Three leads enter a robot's wrist through a 35 mm bore that turns ±125° with it, and they must be held there so that the movement does not reach the plugs inside. From the centre of the bore, looking along its axis, a 4 mm lead passes at 11 mm right and 3 mm up, a 3.5 mm lead at 11 left and 5.5 up, and a 2.5 mm lead at 8 right and 7 down. The leads arrive with larger plugs already fitted, some grease and dust are about, and 300 arms a year need one each.

The part has to grip both the bore and the leads, so it is a 5 mm disc of NBR, which stands grease. It is cut from flat sheet.

At 35.6 mm across, it is 0.6 mm larger than the bore. Pushed in, it holds by friction and turns with the wrist. The same squeeze closes the rubber round the leads, whose holes are cut at exactly 4, 3.5 and 2.5 mm.

The plugs cannot pass such holes, so a 1 mm slit runs from each one straight out to the rim. The leads are pressed in sideways before the disc goes into the bore, and the bore then keeps the slits from opening. Radial slits are the shortest way out and leave the middle of the disc whole.

The model, in FreeCAD:

```python
"""Wrist grommet. The finished leads go in through its slits. It turns them with the wrist, so that the plugs take no twist."""

import math
import FreeCAD as App
import Part
from FreeCAD import Vector

J5_IDLER_BORE = 35
GROMMET_T, GROMMET_TIGHT, GROMMET_SLIT = 5, 0.6, 1  # it grips the wrist's leads in the idler
GROMMET_HOLES = {"J6 power": (11, 3, 4), "J6 encoder": (-11, 5.5, 3.5), "wrist earth": (8, -7, 2.5)}  # right and up from the centre (x and y of the sketch), across

grommet = Part.makeCylinder((J5_IDLER_BORE + GROMMET_TIGHT) / 2, GROMMET_T)
for x, z, d in GROMMET_HOLES.values():
    hole = Part.makeCylinder(d / 2, GROMMET_T)
    slit = Part.makeBox(J5_IDLER_BORE / 2, GROMMET_SLIT, GROMMET_T, Vector(0, -GROMMET_SLIT / 2, 0))
    opening = hole.fuse(slit)
    opening.rotate(Vector(0, 0, 0), Vector(0, 0, 1), math.degrees(math.atan2(z, x)))
    opening.translate(Vector(x, z, 0))
    grommet = grommet.cut(opening)

result = grommet.removeSplitter()
Part.show(result)
```
